Three of a drone's six rotors turn clockwise seen from above, each with two folding blades of this kind, so 1,500 are needed a year. The rotor is 535 mm across and must lift 25 N at 3500 rpm and 51 N at 5000 rpm for at most 1.5 N m of torque, in dry outdoor air. Each blade swings on an upright 5.96 mm steel sleeve 22 mm from the shaft, in a gap of 4.4 mm between a thrust washer and a spring, and folds about 100° either way past a hub block 18 mm wide, whose end stands 10 mm from the sleeve's axis.

A twisted, tapering blade in this number suits injection moulding. I take PA6-GF30 for stiffness at low weight, in a mould that parts along the leading and trailing edges.

From pivot to tip it is 245.5 mm. The chord is widest, 52.5 mm, at 52 mm from the pivot and falls to 15.5 mm at the tip. The angle falls from 19° to 6°, so the pitch is near 7 inches over the working part. Thickness runs from 4.4 mm down to 1.5 mm, and the trailing edge is kept at 0.9 mm so that it fills.

At 5000 rpm the blade, about 24 g, pulls outward with 770 N. The eye is 16 mm wide and 4.4 mm thick round a 6.2 mm hole: 18 MPa beside the hole, and 29 MPa where it bears on the sleeve. Its 8 mm radius clears the hub block by 2 mm when spread, and the flat side next to it meets the block's corner at 101.5°, which ends the fold.

The model, in CadQuery:

```python
"""Blade CW."""

from math import atan2, cos, degrees, hypot, radians, sin, sqrt
import cadquery as cq

ROTOR_D = 535
BLADE_PIVOT = 22
BLADE_SLEEVE_D = 6
BLADE_ROOT, BLADE_NECK, BLADE_LUG, TRAILING_EDGE, CAMBER = 4.4, 8, 15, 0.9, 0.06
BLADE_LENGTH = ROTOR_D / 2 - BLADE_PIVOT
BLADE_ROWS = [  # from the pivot, leading edge, trailing edge, thickness, blade angle, height
    (7, 6.5, -6.5, 3.8, 0, 0), (15, 7.6, -7.6, 4, 0, 0), (22, 11, -12, 4.4, 8, 0.8), (32, 15, -21, 4.4, 14, 1.8),
    (52, 16.5, -36, 3.8, 19, 2), (72, 16, -29.5, 3.4, 17, 2), (100, 14.5, -23.5, 2.9, 13, 2), (135, 13, -19, 2.5, 10, 2),
    (175, 11, -15, 2.1, 8, 2), (215, 9, -11.5, 1.8, 7, 2), (BLADE_LENGTH, 7, -8.5, 1.5, 6, 2)]


def polar(r, angle, centre=(0, 0)):
    return centre[0] + r * cos(radians(angle)), centre[1] + r * sin(radians(angle))


def swung(point, angle):
    return polar(hypot(*point), degrees(atan2(point[1], point[0])) + angle)


def aerofoil(x):
    """The blade's cambered section at x from its pivot."""
    a, b = next((a, b) for a, b in zip(BLADE_ROWS, BLADE_ROWS[1:]) if x <= b[0] + 1e-6)
    lead, trail, thick, angle, high = (u + (v - u) * (x - a[0]) / (b[0] - a[0]) for u, v in zip(a[1:], b[1:]))
    camber, points = min(angle / 6, 1) * CAMBER * (lead - trail), []
    for k in range(-8, 9):
        t = 1 - cos(radians(k * 90 / 8))
        half = (thick - TRAILING_EDGE * 0.58) / 2 * 2.6 * sqrt(t) * (1 - t) + TRAILING_EDGE / 2 * sqrt(t)
        y, z = swung((lead + (trail - lead) * t, camber * (4 * t * (1 - t) - 0.6) + (half if k > 0 else -half)), angle)
        points.append((y, z + high))
    return cq.Workplane("YZ", origin=(x, 0, 0)).spline(points, parameters=list(range(17))).close().val()


def make_blade_ccw():
    """Zero is the pivot; the leading edge is at +Y."""
    start, stations = BLADE_ROWS[0][0], 30
    blade = cq.Solid.makeLoft(
        [aerofoil(start + (BLADE_LENGTH - start) * k / stations) for k in range(stations + 1)])
    root = (
        cq.Workplane("XY")
        .moveTo(0, BLADE_NECK)
        .threePointArc((-BLADE_NECK, 0), (0, -BLADE_NECK))
        .lineTo(BLADE_LUG, -BLADE_NECK)
        .lineTo(BLADE_LUG, BLADE_NECK)
        .close()
        .moveTo(0, 0)
        .circle((BLADE_SLEEVE_D + 0.2) / 2)
        .extrude(BLADE_ROOT / 2, both=True)
    )
    return cq.Workplane(obj=blade).union(root)


result = make_blade_ccw().mirror("XZ")
```
